A drone's rotor motor stands on the end of a 50 mm carbon tube, and this part joins the two. From the tube's axis, the motor's flat base lies 58 mm up, with M6 threads 18 mm either way along the tube and 41 mm either way across. The motor lifts up to 630 N, twists with 43 N·m and tilts with about 50 N·m. The tube has a 4.1 mm hole on each side, level with the axis, which fixes the rotor's angle. An atomizer's two cheeks, 32 mm apart, hang below on M4 screws 44.5 mm down and 7.5 mm either way along the tube. Guard halves fasten by M4 screws to side faces 56 mm out, 54 mm up, and 16 mm out, 31.5 mm down. A 12 mm hose returns parallel to the tube, 55 mm to one side and 33 mm up. It works in spray and sun; 6,000 a year.

Nearly everything here keeps one shape along the tube: the clamp, the table, the foot and even the hose's path. So I extrude the whole section in 6061-T6 and saw it into 60 mm lengths. Only the holes remain to be machined, which suits 6,000 a year better than milling blocks.

The clamp ring has a 4 mm wall. Its foot is 32 mm wide to fit between the atomizer's cheeks, and is split by a 6 mm slit that two M5 screws pinch. Friction alone shouldn't hold the rotor's angle, so an M4 screw on each side also enters the tube's hole. At 25 mm radius the 50 N·m tilt would put 1 kN on each if the clamp gave no help.

The table is 8 mm thick and 112 mm wide. Four 4 mm struts carry it as a truss, which is stiff against tilting and lighter than a solid block. A 12.2 mm eye on a thin strut guides the hose.

CAD program (build123d, mm):

```python
"""Motor mount. Truss between the tube clamp and the motor's table, with an eye for the hose; two screws key it to the tube."""

from collections import namedtuple
from math import hypot
from build123d import *

Y = Vector(0, 1, 0)
Z = Vector(0, 0, 1)
SIDES = (1, -1)
CUT = Mode.SUBTRACT
PITCH = {3: 0.5, 4: 0.7, 5: 0.8, 6: 1, 8: 1.25, 10: 1.5, 14: 2}  # ISO metric coarse
TAP_DRILL = {3: 2.5, 4: 3.3, 5: 4.2, 6: 5, 8: 6.8, 10: 8.5, 14: 12}
CLEAR = {3: 3.4, 4: 4.5, 5: 5.5, 6: 6.6}
TUBE_D = 50
MOUNT_HALF, MOUNT_TOP, MOUNT_SIDE, MOUNT_PLATE = 30, 58, 56, 8
FOOT_SIDE = 16
FOOT_LOW = -50
FOOT_R = 1
SLIT = 3
STEM_SCREWS = [(s * 7.5, -44.5) for s in SIDES]
MOUNT_PINCH = [(s * 20.5, -37) for s in SIDES]
GUARD_SCREWS = [(MOUNT_SIDE, MOUNT_TOP - MOUNT_PLATE / 2), (FOOT_SIDE, -31.5)]  # y of the seat, z
MOUNT_RING = TUBE_D / 2 + 4
HOSE_D, HOSE_EYE = 12, (-55, 33)  # the hose turns round inside the guard and comes back through this eye
MOTOR_SCREWS = [(x, y) for x in (-18, 18) for y in (-41, 41)]
Bore = namedtuple("Bore", "at along d depth tap thread ream flat sink", defaults=(0, 0, False, False, 0))


def plain(spots, along, d, through, **kind):
    """Holes whose full diameter reaches that deep."""
    return [Bore(Vector(p), along, d, through, **kind) for p in spots]


def tapped(spots, along, size, thread):
    return [Bore(Vector(p), along, TAP_DRILL[size], thread + 2 * PITCH[size], size, thread) for p in spots]


def winding(points):
    return sum(a[0] * b[1] - a[1] * b[0] for a, b in zip(points, [*points[1:], points[0]]))


def outline(points, plane=Plane.XY, corner=0):
    with BuildSketch(plane) as sketch:
        Polygon(*(points if winding(points) > 0 else points[::-1]), align=None)
        if corner:
            fillet(sketch.vertices(), corner)
    return sketch.sketch


def oblong(u0, u1, v0, v1, plane=Plane.XY, corner=0):
    return outline([(u0, v0), (u1, v0), (u1, v1), (u0, v1)], plane, corner)


def strip(a, b, width):
    """Corners of a rib from a to b."""
    k = width / 2 / hypot(b[0] - a[0], b[1] - a[1])
    du, dv = (a[1] - b[1]) * k, (b[0] - a[0]) * k
    return [(a[0] - du, a[1] - dv), (b[0] - du, b[1] - dv), (b[0] + du, b[1] + dv), (a[0] + du, a[1] + dv)]


def turned(profile, mode=Mode.ADD, plane=Plane.XZ):
    """Revolves (radius, height) about the plane's second axis."""
    revolve(outline(profile, plane), Axis(plane.origin, plane.y_dir), mode=mode)


def drill(holes):
    """Drills, reams and taps the holes; a twist drill leaves its 118 degree point."""
    for h in holes:
        r = h.d / 2
        mouth = [(h.tap / 2, 0), (h.tap / 2, h.thread), (r, h.thread)] if h.tap else [(h.sink / 2, 0), (r, h.sink / 2 - r)] if h.sink else [(r, 0)]
        axis = Plane(h.at, z_dir=h.along)
        turned([(0, 0), *mouth, (r, h.depth), (0, h.depth + (0 if h.flat else 0.6 * r))], CUT, Plane(h.at, axis.x_dir, -axis.y_dir))


def foot_holes(pinch):
    """Pinch screws across the slit, and the threads for an atomizer's stem."""
    return [
        *plain([(x, -FOOT_SIDE, z) for x, z in pinch], Y, CLEAR[5], FOOT_SIDE - 0.8),
        *tapped([(x, FOOT_SIDE, z) for x, z in pinch], -Y, 5, FOOT_SIDE),
        *(h for s in SIDES for h in tapped([(x, s * FOOT_SIDE, z) for x, z in STEM_SCREWS], Y * -s, 4, 10)),
    ]


def tube_clamp():
    """Section of a slit ring on a foot."""
    with BuildSketch() as clamp:
        Circle(MOUNT_RING)
        add(oblong(-FOOT_SIDE, FOOT_SIDE, FOOT_LOW, -15, corner=FOOT_R))
        Circle(TUBE_D / 2, mode=CUT)
        add(oblong(-SLIT, SLIT, FOOT_LOW - 1, -20), mode=CUT)
    return clamp.sketch


MOTOR_MOUNT_HOLES = [
    *foot_holes(MOUNT_PINCH),
    *(h for s in SIDES for h in tapped([Y * s * MOUNT_RING], Y * -s, 4, 6)),
    *plain([(*p, MOUNT_TOP) for p in MOTOR_SCREWS], -Z, CLEAR[6], MOUNT_PLATE + 1),
    *(h for s in SIDES for h in tapped([(0, s * y, z) for y, z in GUARD_SCREWS], Y * -s, 4, 9)),
]

under = MOUNT_TOP - MOUNT_PLATE
with BuildPart() as mount:
    with BuildSketch(Plane.YZ):
        add(tube_clamp())
        add(oblong(-MOUNT_SIDE, MOUNT_SIDE, under, MOUNT_TOP, corner=0.8))
        for s in SIDES:
            add(outline(strip((s * 26, 7), (s * 32, under + 2), 4)))
            add(outline(strip((s * 2, 27), (s * 24, under + 2), 4)))
        add(outline(strip((HOSE_EYE[0] + 2, HOSE_EYE[1] + 5), (5 - MOUNT_SIDE, under + 2), 3.2)))
        with Locations(HOSE_EYE):
            Circle(HOSE_D / 2 + 2.5)
            Circle(HOSE_D / 2 + 0.1, mode=CUT)
        Circle(TUBE_D / 2, mode=CUT)
    extrude(amount=MOUNT_HALF, both=True)
    drill(MOTOR_MOUNT_HOLES)

result = mount.part
```
